Two small steel gears of a micro servo turn on one fixed pin, and that pin is yours. Measure from its lower end.

A reamed 0.97 mm hole in a plastic deck has to hold it from 0 to 3.8 mm, with a lead-in above that up to 3.95. The gears, with 1.0 mm bores, run between 4.0 and 11.25 mm; the lower turns at 5,200 rpm, the upper at 330. A plastic cover then comes down over the top with a 1.0 mm hole, which opens at 11.35, is down to size from 11.7 and ends at 13.6 mm.

At stall the upper gear pushes sideways with 45 N, centred at 9.9 mm; a third of that can last. Everything is greased and stays dry. 100,000 a year.

Bending decides the material. Between the firm parts of its two seats the pin spans 7.9 mm, and 45 N acts 6.1 mm from the lower one: 45 × 6.1 × 1.8 / 7.9 = 63 N mm. On a diameter just under 1 mm that is 670 MPa, so I use 420 stainless, hardened, which also resists wear from the gear bores.

A plain cylinder serves both fits. Ground to 0.985 mm, it has 0.015 mm of running clearance in the gears and is 0.015 mm tight in the deck. At 13.5 mm long it stops 0.1 mm short of the upper hole's end, so the cover can't be held off its seam.

The pin is cut from wire, hardened and then ground. Both ends have a 0.1 mm chamfer, so it goes in either way up and enters the plastic without shaving it.

CAD program (CadQuery, mm):

```python
"""Gear pin."""

import cadquery as cq

RUN = 0.015  # off each shaft that runs in a reamed bore
EDGE = 0.1  # lead-in on small metal pieces
PIN_BORE = 1.0  # in both gears, and in the cover
PIN_D = PIN_BORE - RUN
PIN_LENGTH = 13.5

pin = (
    cq.Workplane("XY")
    .circle(PIN_D / 2)
    .extrude(PIN_LENGTH)
    .edges("%CIRCLE")
    .chamfer(EDGE)
)

result = pin
```
